Two small lashing brackets stand at the tail of a toy-sized truck's load bed. They are there for looks, but somebody will pick the rover up by one, so each must hold its whole 240 g, taken as 3 N, upward or sideways.

Measure from the level of the deck surface, at the bracket's rear edge. The deck itself begins 1 mm forward of that edge. The deck has a slot from 2.75 to 8.75 mm forward, 4.5 mm wide and 3.75 mm deep. The bed's side wall is 6 mm outboard of the bracket's outer face, and the next raised part is 24.5 mm forward.

Both brackets should be the same piece. That makes 20 a year, used indoors.

A 3 N lift is the only load, so PLA will do. The direction of printing matters more: laid on its side, the bracket has beads that run round its eye and down into its foot, and neither an upward nor a sideways pull tries to part the layers.

It is 4 mm thick, 12 mm long and 12.5 mm high, with a 45 degree front. The triangular eye has 5.5 mm legs and leaves 2.5 mm behind it and 2.8 mm along the slope. With no handed features, one piece serves both sides.

A tenon 5.5 mm long and 3.5 mm deep fits the deck's slot with 0.25 mm play for glue, and its corners are bevelled to find the way in. Pulled sideways at the top, 3 N × 12.5 mm on a 5.5 × 4 mm root gives 2.6 MPa.

The part in CadQuery (millimetres):

```python
"""Tail bracket. Drawn lying on its side, with Y up; the origin is under its back."""

import cadquery as cq

LEAD_IN = 0.4
TENON_H = 3.5
BRACKET_T = 4
BRACKET = [(0.75, 0), (0, 1), (0, 12.5), (4.75, 12.5), (12, 5.25), (12, 0)]
BRACKET_EYE, BRACKET_TENON = [(2.5, 5.25), (8, 5.25), (2.5, 10.75)], (3, 8.5)


def tenon(x, thick):
    """Hangs under a piece that is drawn on its side, with a lead-in at both ends."""
    start, end = x
    points = [(start, 0), (start, LEAD_IN - TENON_H), (start + LEAD_IN, -TENON_H), (end - LEAD_IN, -TENON_H), (end, LEAD_IN - TENON_H), (end, 0)]
    return cq.Workplane("XY").polyline(points).close().extrude(thick)


result = (
    cq.Workplane("XY")
    .polyline(BRACKET).close()
    .polyline(BRACKET_EYE).close()
    .extrude(BRACKET_T)
    .union(tenon(BRACKET_TENON, BRACKET_T))
)
```
